Under each motor of a crop sprayer hangs a spray head of less than 0.2 kg. You're designing the link that carries it, 1,800 a year.

Heights are below the arm's axis. At the top is a metal socket with a 16.06 mm bore, from 42 mm at its floor to 70 mm at its mouth. At the bottom a steel nipple, 11.9 mm across, goes up inside by 18 mm, and its shoulder should bear on your end face at 155 mm. The nipple has a groove 3.4 mm wide at 147 mm, all round, by which the head is locked at any angle.

An 8 mm hose slopes down from the body's side of the arm and has to reach the nipple's barb, whose tip is at 121 mm. The hose is drawn right through and pushed on the barb before the nipple goes in. Pesticide drips on everything here.

A straight tube does this job and hides the hose's last stretch. Standard 16 x 12 mm tube in 6061-T6 comes nearest to both the socket's bore and the nipple. But drawn tube can stray by 0.1 mm across, and the two fits leave only 0.06 and 0.1 mm. So it is sawn to 113 mm, its upper 28 mm are skimmed to 16.00 mm at most, its lower 20 mm are reamed to 12.00 mm at least, and it is then milled in one setting and anodised. The load is under 2 N, so the wall follows from the two fits.

The upper 28 mm is bonded into the socket; the 0.06 mm difference in diameter is room for the adhesive.

The hose enters through a slot in the side that faces the body. It is 9 mm wide for the 8 mm hose, and 28 mm long so that the hose can bend from its slope into the tube. It begins 74 mm down, 4 mm clear of the socket, and ends 19 mm above the barb. The opposite wall stays whole. On sharp edges the hose would chafe as it shakes in flight, so the slot's edges are rounded by 0.5 mm, outside and inside, before the tube is anodised.

Without a drain, pesticide that drips in at the slot stands on the nipple, up to 35 mm deep or about 2 ml, and runs over the hands that take the head off. So a 3 mm hole lets it out below the slot, in the same wall. It lies 136 mm down, so that its lower edge, at 137.5 mm, reaches just past the nipple's top at 137 mm.

Two M3 threads face each other 147 mm down. Set screws in them bear in the nipple's groove, so the head can be turned into line first and locked afterwards.

CAD program (CadQuery, mm):

```python
"""Drop rod."""

import cadquery as cq

ROD_D, ROD_BORE, ROD_TOP, ROD_END = 16, 12, -42, -155
ROD_SLOT, ROD_SLOT_Z, ROD_PIN_Z = (28, 9), -88, -147
ROD_SLOT_EDGE, ROD_DRAIN_D, ROD_DRAIN_Z = 0.5, 3, -136


def ring(outside, bore, height):
    return cq.Workplane("XY").circle(outside / 2).circle(bore / 2).extrude(height)


rod = ring(ROD_D, ROD_BORE, ROD_TOP - ROD_END).translate((0, 0, ROD_END))

# the hose runs in here, and down to the nipple
slot = cq.Workplane("YZ", origin=(0, 0, ROD_SLOT_Z)).slot2D(*ROD_SLOT, angle=90).extrude(-ROD_D)
rod = rod.cut(slot)

# the slot's edges are rounded outside and inside, so that the hose doesn't chafe
rod = rod.edges("not |X").filter(lambda edge: edge.Center().x < -1).fillet(ROD_SLOT_EDGE)

# what drips in at the slot runs out here, just above the nipple
drain = cq.Workplane("YZ", origin=(0, 0, ROD_DRAIN_Z)).circle(ROD_DRAIN_D / 2).extrude(-ROD_D)
rod = rod.cut(drain)

# tapped M3
pin = cq.Workplane("YZ", origin=(0, 0, ROD_PIN_Z)).circle(3 / 2).extrude(ROD_D, both=True)
rod = rod.cut(pin)

result = rod
```
